Inside a drone's fuselage, a cross-piece takes the wing's hold-down screws and passes their pull to a 4 mm plywood frame, on whose face it is bonded and screwed. Measured from the middle of its top face, two M5 screws come down at 55 mm to each side, each through an 8 mm spacer that seats on that face, and two M4 screws come through the frame at 28 mm to each side, 14 mm down. Each M5 pulls up with as much as 280 N at 3.8 g and is undone for service, and 120 pieces are needed a year.

The piece needs durable threads in two directions and a flat face for the frame. A length of 6061 flat bar, 10 × 20 mm, gives both; it is sawn to 130 mm, then drilled and tapped in a jig. No milling is needed.

The M5 holes are tapped through the full 20 mm height, so a screw can engage two diameters deep and repeated undoing wears the thread little. The 10 mm thickness leaves 2.5 mm of metal on each side of them. The M4 holes go straight through the bar.

Bending is small: 280 N on the 27 mm between wing screw and frame screw is 7.6 N m, under 15 MPa even at the M4 hole. That leaves room to save weight, so five 12 mm holes pass through at mid-height, at 0, 15 and 42 mm from the middle. They miss both sets of threads and leave 4 mm of metal above and below.

The part in FreeCAD (millimetres):

```python
"""Wing bar."""

import FreeCAD as App
import Part
from FreeCAD import Vector

BAR, BAR_H, BAR_L, BAR_SCREW_X, BAR_SCREW_Z = 10, 20, 130, 28, -14
BAR_HOLE_D, BAR_HOLE_X = 12, (-42, -15, 0, 15, 42)
WING_BOLT_X = 55


def hole_y(x, z, radius):
    """A cutter through the bar along y."""
    return Part.makeCylinder(radius, BAR + 2, Vector(x, -BAR / 2 - 1, z), Vector(0, 1, 0))


bar = Part.makeBox(BAR_L, BAR, BAR_H, Vector(-BAR_L / 2, -BAR / 2, -BAR_H))

holes = []
for x in (-WING_BOLT_X, WING_BOLT_X):
    holes.append(Part.makeCylinder(5 / 2, BAR_H + 2, Vector(x, 0, -BAR_H - 1)))  # M5
for x in (-BAR_SCREW_X, BAR_SCREW_X):
    holes.append(hole_y(x, BAR_SCREW_Z, 4 / 2))  # M4
for x in BAR_HOLE_X:
    holes.append(hole_y(x, -BAR_H / 2, BAR_HOLE_D / 2))

result = bar.cut(holes)
Part.show(result)
```
